Behind the idler of a tracked chassis, a wall ties the side frame together and holds the rails on which the idler's yoke slides. Sizes in mm from the frame's middle and the axle line.

- It stands between side plates at ±82, under a top plate at 100 with slots for 30 × 6 tabs at ±45.
- Four rails, 10 thick and 37 wide, run through it along the side plates at heights ±31.
- A coil spring, 80 across, passes through on the axle line and moves lengthwise.
- The yoke's two arms, 50 high and from 61 to 81 off the middle, must stop against it when run back by hand.
- A roller, 110 across, has its axis 29.5 in front at height −99.6. Its brackets, from 72 to 82, have shoulders at −58.
- In turns the idler, up to 280 ahead, is pushed sideways with 2.6 kN.
- 1,000 a year, in mud.

Everything this wall does lies in one plane, so it is a laser-cut plate of 6 mm S355, tumbled and painted after welding.

Four notches, 37 mm deep and 10.3 mm high, take the rails. They set the rails' spacing and let them be welded to the wall, so that the sideways push on the idler, 2.6 kN × 0.28 m = 730 Nm, goes into the frame. Between the notches the full plate remains, and there the yoke's arms come to rest.

The spring's hole is 88 mm, 4 mm clear all round. It would end 1 mm above the lower edge at −45, so a gap 60 mm wide opens it downward instead of leaving a thin strip.

Feet go down to −58 at both sides and stand on the roller brackets. The upper corners are cropped 8 mm, and two tabs locate the wall.

The model, in CadQuery:

```python
"""Front wall. X = 0 is the frame's middle, and Y is the height over the axle line.
It stands behind the front web of a crossbeam that is welded to the other face of the inner side plate, holds the four rails in its notches, and is the yoke's rear stop."""

import cadquery as cq

SIDES = (-1, 1)
FRAME_HALF, PLATE_T = 88, 6
FRAME_INNER = FRAME_HALF - PLATE_T
PLATE_TOP = 100
TOP_T = 8
WALL_T, WALL_LOW, WALL_FOOT, WALL_CROP, WALL_HOLE, WALL_GAP = 6, -45, -58, 8, 88, 60
RAIL_T = 10
RAIL_WIDE = 37
TAB_L, TAB_PLAY, WALL_TAB_U = 30, 0.3, 45  # the wall stands by its tabs in slots of the top plate, and is plug welded there
SLIDE_PLAY = 1
ARM_H = 50
RAIL_Z = ARM_H / 2 + SLIDE_PLAY + RAIL_T / 2
BRACKET_T = 10
BRACKET_INNER = FRAME_INNER - BRACKET_T


def tabs(places):
    """Tabs on a plate's upper edge, as high as the top plate is thick."""
    return (
        cq.Workplane("XY")
        .pushPoints([(x, PLATE_TOP) for x in places])
        .rect(TAB_L, 2 * TOP_T)
        .extrude(WALL_T)
    )


def wall(lower_edge):
    """A wall between the side plates; X points outboard. Its upper corners are cropped to clear their seams."""
    w, crop = FRAME_INNER, WALL_CROP
    return (
        cq.Workplane("XY")
        .polyline([*lower_edge, (w, PLATE_TOP - crop), (w - crop, PLATE_TOP), (crop - w, PLATE_TOP), (-w, PLATE_TOP - crop)])
        .close()
        .extrude(WALL_T)
        .union(tabs([k * WALL_TAB_U for k in SIDES]))
    )


def arch(low):
    """The lower edge of a wall that spans a roller and stands on its two brackets."""
    foot = [(BRACKET_INNER - 4, low), (BRACKET_INNER, low - 4), (BRACKET_INNER, WALL_FOOT), (FRAME_INNER, WALL_FOOT)]
    return [(-u, z) for u, z in reversed(foot)] + foot


hole = cq.Workplane("XY").circle(WALL_HOLE / 2).extrude(WALL_T)
gap = cq.Workplane("XY").center(0, -WALL_HOLE / 2).rect(WALL_GAP, WALL_HOLE).extrude(WALL_T)
notches = (
    cq.Workplane("XY")
    .rarray(2 * FRAME_INNER, 2 * RAIL_Z, 2, 2)
    .rect(2 * RAIL_WIDE, RAIL_T + TAB_PLAY)
    .extrude(WALL_T)
)

result = wall(arch(WALL_LOW)).cut(hole).cut(gap).cut(notches)
```
